Four springs under a slit valve's stem stand on a plate that the piston rod carries through 73 mm. The plate also latches the valve open and carries a sensor flag. Positions are from the rod's axis, heights from its shoulder.

- Rod: 38 mm in diameter above the shoulder. The plate is fixed to it last, once the rod has aligned itself.
- Springs: 14 mm in diameter, at (±24, ±20).
- Room: side plates 37 mm left and right, covers 31 front and back, a nut 8 above the shoulder.
- Left: two ball plungers at ±22 front to back, mouths 34.7 out, 6 mm balls standing 2 mm proud, 57 to 104 N each. At the open end their axes are 9 up. Without air the plate must hold against 168 N upward, yet snap in easily from above.
- Right: two 5 mm acetal pads at ±20 bear on the side plate; the flag's M3 screws are 2.5 and 8.5 in front.
- 750,000 cycles, 300 a year.

Latching is the hard duty here, and I let the plate's own left edge do it. That edge needs a hard surface, so I mill the plate from C45, which can be hardened locally. Left soft, it would not last: a 6 mm ball bears on the upper ramp with 57 / sin 30° = 114 N, a contact pressure of about 3,100 N/mm², which dents untreated C45. So I have the left edge, with both ramps, induction hardened to at least 55 HRC, about 1 mm deep. The bore is finished after that, so that warping doesn't shift the edge.

The upper ramp lies at 30 degrees to the plate's face. To lift past the balls takes about 2 x 57 / tan 30° = 197 N, against a pull of 168 N. The lower ramp lies at 60 degrees, so snapping in takes at most about 2 x 104 / tan 60° = 120 N. Both figures leave out friction. The edge passes the plungers' mouths with 0.2 mm.

The balls push the plate to the right, where the pads in its edge meet the side plate.

A thickness of 7 mm stays 1 mm below the nut and leaves 1 mm of steel on each side of the pad holes. Pockets 2 mm deep keep the springs in place. A hole from the front takes an M4 set screw, which can be tightened on the rod after alignment.

CAD program (CadQuery, mm):

```python
"""Spring seat. Its left edge passes the detent's balls on a gentle ramp, and is held under them on a steep one."""

from math import radians, tan
import cadquery as cq

PITCH = {3: 0.5, 4: 0.7, 5: 0.8, 6: 1, 8: 1.25, 10: 1.5}
TAP_DRILL = {3: 2.5, 4: 3.3, 5: 4.2, 6: 5, 8: 6.8, 10: 8.5}


def four(x, y):
    return [(x, y), (-x, y), (-x, -y), (x, -y)]


FLAG_SCREWS = (-2.5, -8.5)
FLAG_THREAD = 6
BLOCK_W = 73
BLOCK_D = 58
SPRINGS = four(24, 20)
POCKET_D = 14.5
SEAT_POCKET = 2
SEAT_LEFT = -34.5  # this edge and its ramps are induction hardened, at least 55 HRC, about 1 deep
SEAT_RIGHT = BLOCK_W / 2
SEAT_T = 7
SEAT_BORE = 38
PAD_D = 5
PAD_SUNK = 3.6
PAD_YS = (-20, 20)
HOLD_RAMP, ENTRY_RAMP = (1.5, 30), (2, 60)  # depth, and angle to the seat's face


def tapped(body, points, size, thread):
    """A blind thread, drilled two pitches deeper."""
    return (
        body
        .pushPoints(points).hole(size, thread)
        .pushPoints(points).hole(TAP_DRILL[size], thread + 2 * PITCH[size])
    )


TOP = cq.Workplane("XY", origin=(0, 0, SEAT_T))
RIGHT = cq.Workplane("YZ", origin=(SEAT_RIGHT, 0, SEAT_T / 2))
FRONT = cq.Workplane("XZ", origin=(0, -BLOCK_D / 2, SEAT_T / 2))

(hold, hold_h), (entry, entry_h) = [(deep, deep * tan(radians(angle))) for deep, angle in (HOLD_RAMP, ENTRY_RAMP)]
seat = (
    cq.Workplane("XZ")
    .polyline([(SEAT_LEFT + entry, 0), (SEAT_RIGHT, 0), (SEAT_RIGHT, SEAT_T), (SEAT_LEFT + hold, SEAT_T),
               (SEAT_LEFT, SEAT_T - hold_h), (SEAT_LEFT, entry_h)])
    .close()
    .extrude(BLOCK_D / 2, both=True)
    .copyWorkplane(TOP)
    .hole(SEAT_BORE)
    .pushPoints(SPRINGS)
    .hole(POCKET_D, SEAT_POCKET)
)
seat = tapped(seat.copyWorkplane(RIGHT), [(y, 0) for y in FLAG_SCREWS], 3, FLAG_THREAD)
seat = seat.pushPoints([(y, 0) for y in PAD_YS]).hole(PAD_D, PAD_SUNK)
seat = seat.copyWorkplane(FRONT).hole(4, BLOCK_D / 2)

result = seat
```
